The upper plate of a small quadcopter carries the battery on its outer face and ties eight posts together. Measured from the frame's centre with x forward, the 6 mm posts take M3 screws at (61.5, ±14.25), (31, ±14.25), (-29.5, ±13) and (-77.5, ±10). A 20 mm strap holds the battery at the middle; allow 60 N there. A 19 mm wide camera sits on the centreline with its pivot near x = 53, and needs a free view forward and room to tilt. Propellers sweep a radius of 63.5 mm about (±84.1, ±84.1), possibly at this plate's height. Students work on live boards just beneath, so it may not conduct. Yearly need: 1,000.

The propellers and the camera draw most of this outline. The deck is 44 mm wide, and its front corners are clipped by 7.6 mm. Square corners would pass the propellers by 0.35 mm; clipped ones clear by 2.5 mm. Ahead of x = 45.3 the plate forks, with a 20.5 mm gap that leaves 0.75 mm on each side of the camera.

It is drilled and routed from 3 mm phenolic laminate, an insulator. At the middle the edges step in to 36 mm over a 24 mm length, so a centred 20 mm strap can creep only about 2 mm fore or aft.

Six cross slots, a sting and two wings lighten the plate and draw a bee. The slot at the centre leaves 24 mm of width. With 60 N midway between posts 60.5 mm apart, 908 N mm over 36 mm³ gives 25 MPa, about a fifth of the laminate's strength.

The eight 3.4 mm holes are chamfered on the outer face, under the screw heads.

The model, in CadQuery:

```python
"""Top deck, modelled upside down: x forward, y to the right, z down into the frame from the outer face at z = 0."""

import cadquery as cq

PLATE_T = 3
NOSE_POST = (61.5, 14.25)
FRONT_POST = (31, 14.25)
REAR_POST = (-29.5, 13)
TAIL_POST = (-77.5, 10)
M3_CLEAR = 3.4
LEAD_IN = 0.3  # chamfer of the screw holes and of the routed outline, which is drawn sharp
M3_MOUTH = M3_CLEAR + 2 * LEAD_IN
EDGE_R = 1
CORNER_R = 1.5
TIGHT_R = 1.1  # the sharpest inside corners, rounded for a 2 mm cutter
NOSE_X = 69.5
TAIL_X = -81.3
DECK_HALF, FORK_CLIP = 22, 7.6
FORK_X, FORK_GAP = 45.3, 20.5
WAIST_LENGTH, WAIST_STEP = 24, 4  # for a battery strap up to 24 wide
DECK_REAR_HALF, DECK_NOTCH_XS, DECK_NOTCH = 18.3, (-38.2, -54.5), 2.5
DECK_STEP_X, DECK_TAIL_HALF = -67.3, 14.3
DECK_TAIL_CLIP = 2.3
STRIPE_X, STRIPE_PITCH, STRIPE_W = 24.9, 6.2, 3
STRIPE_LENGTH, STRIPE_SHRINK = 24, 3
STRIPES = 6
STING = [(-24.7, 0, TIGHT_R), (-10.8, 3.4, TIGHT_R)]
WING = [(-50.6, 9.1, CORNER_R), (-50.6, 5.8, CORNER_R), (-41, 4.9, 8), (-35.3, 2.5, 4), (-27, 6.6, TIGHT_R), (-32, 8.6, 6)]


def pairs(*points):
    """Each point on the right-hand side, then on the left."""
    return [(x, side * y) for x, y in points for side in (1, -1)]


LONG_POSTS = pairs(NOSE_POST, FRONT_POST)
SHORT_POSTS = pairs(REAR_POST, TAIL_POST)


def flipped(corners):
    return [(x, -y, r) for x, y, r in corners]


def both_sides(half):
    """The corners of a shape that is symmetric about the x axis, from those of one half."""
    return half + flipped([corner for corner in reversed(half) if corner[1]])


def rounded(corners):
    """A closed wire through corners (x, y, radius)."""
    points = [cq.Vector(x, y, 0) for x, y, _ in corners]
    face = cq.Face.makeFromWires(cq.Wire.makePolygon(points, close=True))
    for point, (_, _, radius) in zip(points, corners):
        corner = min(face.Vertices(), key=lambda v: (v.Center() - point).Length)
        face = face.fillet2D(radius, [corner])
    return face.outerWire()


def notch(x, y, depth):
    """A right-angled notch in an edge that runs aft."""
    return [(x + depth, y, EDGE_R), (x, y - depth, CORNER_R), (x - depth, y, EDGE_R)]


first, second = DECK_NOTCH_XS
notch_y = DECK_REAR_HALF - DECK_NOTCH
half = [
    (FORK_X, FORK_GAP / 2, 2),
    (NOSE_X, FORK_GAP / 2, CORNER_R),
    (NOSE_X, DECK_HALF - FORK_CLIP, CORNER_R),
    (NOSE_X - FORK_CLIP, DECK_HALF, CORNER_R),
    (WAIST_LENGTH / 2 + WAIST_STEP, DECK_HALF, EDGE_R),
    (WAIST_LENGTH / 2, DECK_HALF - WAIST_STEP, CORNER_R),
    (-WAIST_LENGTH / 2, DECK_HALF - WAIST_STEP, CORNER_R),
    (-WAIST_LENGTH / 2 - WAIST_STEP, DECK_HALF, EDGE_R),
    (first + DECK_HALF - notch_y, DECK_HALF, EDGE_R),
    *notch(first, DECK_REAR_HALF, DECK_NOTCH)[1:],
    *notch(second, DECK_REAR_HALF, DECK_NOTCH),
    (DECK_STEP_X, DECK_REAR_HALF, EDGE_R),
    (DECK_STEP_X - DECK_REAR_HALF + DECK_TAIL_HALF, DECK_TAIL_HALF, CORNER_R),
    (TAIL_X + DECK_TAIL_CLIP, DECK_TAIL_HALF, EDGE_R),
    (TAIL_X, DECK_TAIL_HALF - DECK_TAIL_CLIP, EDGE_R),
]
outline = rounded(both_sides(half))
windows = [rounded(corners) for corners in (both_sides(STING), WING, flipped(WING))]
deck = cq.Workplane("XY").newObject([outline, *windows]).toPending().extrude(PLATE_T)
for k in range(STRIPES):
    stripe = (
        cq.Workplane("XY", origin=(STRIPE_X - k * STRIPE_PITCH, 0, 0))
        .slot2D(STRIPE_LENGTH - k * STRIPE_SHRINK, STRIPE_W, 90)
        .extrude(PLATE_T)
    )
    deck = deck.cut(stripe)
deck = (
    deck.faces("<Z")
    .workplane(origin=(0, 0, 0))
    .pushPoints(LONG_POSTS + SHORT_POSTS)
    .cskHole(M3_CLEAR, M3_MOUTH, 90)
)

result = deck
```
